On each side of a robot's round base, a ring glows to show its state and frames a plain disc. Distances run outward from the robot's upright axis; the ring's own axis is level.

- The base's cover is 3 mm thick and curved, 235.2 mm out at the ring's centre and leaning in by 1.5 degrees towards the top. It has a 124.4 mm round hole, whose edge the ring must hide. The ring goes in from outside and is glued to the cover.
- A flat LED board, 123 mm outside and 100 mm inside, is glued on from behind, its lamps at 221 mm.
- The disc is 90 mm across; the back of its rim lies at 228 mm. At the lowest point of that rim is a gate mark up to 0.6 mm high.
- A wheel turns behind: stay beyond 218 mm.
- The ring must pass light and bear knocks and disinfectant wipes.
- 400 a year, all alike.

The ring is moulded in clear copolyester, Eastman Tritan or its equal, in a grade that its maker rates for disinfectants. Polycarbonate passes light and takes knocks, but a common grade does not surely bear the wipes: those with amines, quaternary ammonium or strong alkali can crack it where moulding or glue leaves stress. The copolyester is as clear, nearly as tough and much less prone to such cracks. It shrinks about as much in the mould, so walls and draft suit it too. No rating covers every wipe and glue: before the ring is made, try the disinfectants in use on glued samples. The curved lip, the channel and the disc's seat come out of one mould, which is small enough to pay at 400 a year.

The body is 123.5 mm across at the back and widens by 1 degree a side, so it fills the 124.4 mm hole with a little play. Its lip, about 129 mm across, lies on the cover and hides the cut edge. The front follows the cover's curve and stands 1.5 mm proud.

A channel open to the back leads the light from the LED board to the front. Walls and front are 2.5 to 3 mm thick, for even cooling, and the channel's inner corners have a 1.25 mm radius.

The disc drops into a 90.4 mm seat and rests on a ledge open to 82 mm. At the lowest point the ledge is sunk by 0.8 mm, so the disc's gate mark does not hold it off. All walls but the low edge of this pocket have 1 degree of draft.

The model, in CadQuery:

```python
"""Light ring. A channel that follows the base's curve; its lip lies on the cover, its ledge carries the disc.

The robot's upright axis is z, and z = 0 is the floor; the ring is built on the -y side, so outward is -y.
Material: clear copolyester, a grade rated for disinfectants.
"""

import math
import cadquery as cq

SKIRT_R, SKIRT_Z, DRUM_TOP, DRUM_DRAFT, DRUM_EDGE = 238, 51, 243, 1.5, 14  # the base's cover: radius and height of its foot, height of its top, lean in degrees, radius of its top edge
RING_Z, RING_D, RING_LIP, RING_BACK, DISC_D, DISC_BACK = 158, 124, 129, 221, 90, 228
RING_PROUD = 1.5
DISC_LEDGE = 4
MOULD_WALL = 2.5
MOULD_DRAFT = 1
DISC_GATE_Z, GATE_POCKET = RING_Z - DISC_D / 2, (12, 0.8)  # the disc is gated on the back of its rim; the ring's ledge is sunk there: across, deep


def tan(angle):
    return math.tan(math.radians(angle))


def drum_r(z):
    return SKIRT_R - (z - SKIRT_Z) * tan(DRUM_DRAFT)


def drum(inset):
    top = DRUM_TOP - inset
    return (
        cq.Workplane("XZ")
        .polyline([(0, SKIRT_Z), (drum_r(SKIRT_Z) - inset, SKIRT_Z), (drum_r(top) - inset, top), (0, top)])
        .close()
        .revolve(360, (0, 0, 0), (0, 1, 0))
        .faces(">Z")
        .edges()
        .fillet(DRUM_EDGE - inset)
    )


def side_cone(d, back, way):
    """About the light ring's axis, d across at the distance back; with way +1 it widens outward by the draft."""
    cone = cq.Solid.makeCone(
        d / 2,
        d / 2 + way * 25 * tan(MOULD_DRAFT),
        25,
        pnt=cq.Vector(0, -back, RING_Z),
        dir=cq.Vector(0, -1, 0),
    )
    return cq.Workplane(obj=cone)


seat, ledge = DISC_D + 0.4, DISC_BACK - MOULD_WALL
lip = side_cone(RING_LIP, RING_BACK, -1).cut(drum(0))
channel = (
    side_cone(RING_D - 0.5 - 2 * MOULD_WALL, RING_BACK, -1)
    .intersect(drum(MOULD_WALL - RING_PROUD))
    .cut(side_cone(seat + 2 * MOULD_WALL, ledge, 1))
    .faces("<Y")
    .edges()
    .fillet(MOULD_WALL / 2)
)
pocket = (
    cq.Workplane("XZ", origin=(0, -DISC_BACK, RING_Z))
    .circle(seat / 2)
    .extrude(-GATE_POCKET[1])
    .intersect(
        cq.Workplane("XZ", origin=(0, -DISC_BACK, DISC_GATE_Z))
        .circle(GATE_POCKET[0] / 2)
        .extrude(-GATE_POCKET[1])
    )
)
ring = (
    side_cone(RING_D - 0.5, RING_BACK, 1)
    .union(lip)
    .intersect(drum(-RING_PROUD))
    .cut(channel)
    .cut(side_cone(seat, DISC_BACK, 1))
    .cut(side_cone(DISC_D - 2 * DISC_LEDGE, ledge, 1))
    .cut(pocket)
)

result = ring
```
